We need the pressure body of an air drive for butterfly valves, 3,000 a year, for hosed rooms. Datum: the cylinder's centre, y along it, z up.

- **Pistons:** two, opposed, 75 mm, at up to 8 bar. Inner faces start at y ±28; outer faces reach ±69.8.
- **Pinion:** upright, fitted from below. Bushes: 42 mm outside, z −47 to −42.5; 20 mm outside, z 43.5 to 49.5, above a 2.5 mm O-ring. A 2 mm O-ring at z −40.9 to −38.4 seals in the 42 mm bore. The pinion hangs on a 30 mm thrust washer that lies on the housing at z 49.5.
- **Stop cam:** 20 mm radius, z 29 to 36.7, under a 1 mm washer. It meets M8 screws that enter from −x at y ±15.5, z 32. Each takes 127 Nm / 15.5 mm = 8.2 kN.
- **Foot, z −50:** ISO 5211 F07, 55 mm spigot.
- **Top, z 50:** VDI/VDE 3845, M5 at 80 (along y) × 30.
- **Control valve:** NAMUR, G1/4, face at x −52, centre y 17, z −20. Port y 29 feeds the middle, port y 5 both ends.
- **End caps:** M5 screws at x ±31, z ±34.

Bore, outside and air duct keep one section from end to end, so the housing is extruded in 6063 and then machined. At 140 mm long it just keeps the pistons inside.

The 4 mm duct feeds both ends and saves a long drilled hole; 2.3 mm of metal parts it from the bore. The side walls are 5 mm: 0.8 × 75 / (2 × 5) = 6 MPa. A G1/4 port 12.5 mm deep does not fit in that, so the valve pad stands 9.5 mm out. The middle port's inner drilling is moved to y 25.5, because at y 29 the piston head would cover most of it.

The cam's room is 41.5 mm wide, so it can be cut through the 42 mm bottom bore. It is 9 mm high, which leaves 0.3 mm of end play over cam and washer. Each stop screw has about 23 mm of thread in the wall: 8,200 / (π × 8 × 23) = 14 MPa. Cones at the bore's ends lead the piston seals in.

The part in FreeCAD (millimetres):

```python
"""Actuator housing."""

import FreeCAD as App
import Part
from FreeCAD import Vector
from math import cos, pi, radians, tan

UP = Vector(0, 0, 1)
DOWN = Vector(0, 0, -1)
RIGHT = Vector(1, 0, 0)
SIDES = (-1, 1)
CORNERS = [(a, b) for a in SIDES for b in SIDES]
G14 = 13.16
PITCH = {5: 0.8, 8: 1.25, G14: 1.337}
LEAD_IN, LEAD_SLOPE = 0.9, tan(radians(30))
F07 = [(35 * a * cos(pi / 4), 35 * b * cos(pi / 4)) for a, b in CORNERS]  # ISO 5211 F07: four M8 on 70
SPIGOT_D = 55
RECESS_H = 3
BARREL_L, BARREL_SIDE, BARREL_H, PAD_X, CYLINDER_D = 140, 42.5, 50, -52, 75
BARREL_OUTLINE = [(32, -BARREL_H), (32, -41), (BARREL_SIDE, -41), (BARREL_SIDE, 41), (24, 41), (24, BARREL_H), (-24, BARREL_H), (-24, 41),
                  (-BARREL_SIDE, 41), (-BARREL_SIDE, 5), (PAD_X, 3), (PAD_X, -41), (-32, -41), (-32, -BARREL_H)]
BARREL_ROUND, DUCT, DUCT_D = 2, (-33.5, -25), 4
CAP_SCREWS = [(31 * a, 34 * b) for a, b in CORNERS]
LOW_BORE = 42
TOP_BORE = 20
PINION_NECK = 16
TOP_HOLES = [(15 * a, 40 * b) for a, b in CORNERS]
CAM_Z = 29
WEB_LOW, WEB_TOP = 38, BARREL_H - 0.5  # both thrust washers lie on spot faces, with 0.3 of end play
STOP_Y, STOP_Z = 15.5, 32
NAMUR_Y, NAMUR_Z, NAMUR_HOLES = 17, -20, [(12 * a, 16 * b) for a, b in CORNERS]  # NAMUR pad: M5 at 32 x 24, two G1/4 ports 24 apart
PORT_Y = NAMUR_HOLES[3][0]
# kind, d, depth, way, places
# kind: drill, flat, bore, tap, port (tapped, with a flat floor), or lead (the cone that leads a seal into a bore)
BARREL_HOLES = [("bore", LOW_BORE, BARREL_H - 25, UP, [(0, 0, -BARREL_H)]),
                ("flat", LOW_BORE - 0.5, WEB_LOW - CAM_Z, UP, [(0, 0, CAM_Z)]),
                ("drill", PINION_NECK + 0.5, 14, UP, [(0, 0, WEB_LOW)]),
                ("flat", 31, BARREL_H - WEB_TOP, DOWN, [(0, 0, BARREL_H)]),
                *[(kind, TOP_BORE, depth, DOWN, [(0, 0, WEB_TOP)]) for kind, depth in (("bore", 9.3), ("lead", LEAD_IN))],
                ("lead", LOW_BORE, LEAD_IN, UP, [(0, 0, RECESS_H - BARREL_H)]),
                *[("lead", CYLINDER_D, 1.2, Vector(0, -s, 0), [(0, s * BARREL_L / 2, 0)]) for s in SIDES],
                ("tap", 8, 14.3, UP, [(x, y, -BARREL_H) for x, y in F07]),
                ("tap", 5, 9.5, DOWN, [(x, y, BARREL_H) for x, y in TOP_HOLES]),
                *[("tap", 5, 14, Vector(0, -s, 0), [(x, s * BARREL_L / 2, z) for x, z in CAP_SCREWS]) for s in SIDES],
                ("tap", 8, 36, RIGHT, [(-BARREL_SIDE, s * STOP_Y, STOP_Z) for s in SIDES]),
                ("port", 5, 9.3, RIGHT, [(PAD_X, NAMUR_Y + y, NAMUR_Z + z) for y, z in NAMUR_HOLES]),
                ("port", G14, 12.5, RIGHT, [(PAD_X, NAMUR_Y + s * PORT_Y, NAMUR_Z) for s in SIDES]),
                ("drill", 3.5, DUCT[0] - PAD_X - 14, RIGHT, [(PAD_X + 14, NAMUR_Y - PORT_Y, DUCT[1] + 1)]),
                ("drill", 3.5, 8, RIGHT, [(PAD_X + 14, NAMUR_Y + PORT_Y - 3.5, NAMUR_Z + 2)])]


def pilot(kind, d, depth):
    """Diameter and depth of the drill that makes or prepares a hole."""
    if kind in ("tap", "port"):
        return round(d - PITCH[d] + 0.01, 1), depth + 1.6 * PITCH[d]
    return d, depth


def drill(shape, table):
    for kind, hole_d, hole_depth, way, places in table:
        d, depth = pilot(kind, hole_d, hole_depth)
        point = d / 2 / tan(radians(59)) if kind in ("drill", "tap") else 0
        if kind == "lead":
            side = [(d / 2 + depth * LEAD_SLOPE, 0)]
        else:
            side = [(hole_d / 2, 0), (hole_d / 2, hole_depth), (d / 2, hole_depth)]
        tool = spun(dict.fromkeys([(0, 0), *side, (d / 2, depth), (0, depth + point)]))
        turn = App.Rotation(UP, way)
        for p in places:
            shape = shape.cut(tool.transformed(App.Placement(Vector(*p), turn).toMatrix()))
    return shape


def prism_face(points, y=0):
    """A polygon parallel to the XZ plane."""
    corners = [Vector(x, y, z) for x, z in points]
    return Part.Face(Part.makePolygon(corners + corners[:1]))


def spun(points):
    return prism_face(points).revolve(Vector(0, 0, 0), UP, 360)


def along_barrel(d, x=0, z=0):
    return Part.makeCylinder(d / 2, BARREL_L, Vector(x, -BARREL_L / 2, z), Vector(0, 1, 0))


part = prism_face(BARREL_OUTLINE, -BARREL_L / 2).extrude(Vector(0, BARREL_L, 0))
long_edges = [e for e in part.Edges if abs(e.BoundBox.YLength - BARREL_L) < 0.01]
part = part.makeFillet(BARREL_ROUND, long_edges)
part = part.cut(along_barrel(CYLINDER_D))
part = part.cut(along_barrel(DUCT_D, *DUCT))
part = part.cut(Part.makeCylinder(SPIGOT_D / 2, RECESS_H, Vector(0, 0, -BARREL_H)))
part = drill(part, BARREL_HOLES)

result = part.removeSplitter()
Part.show(result)
```
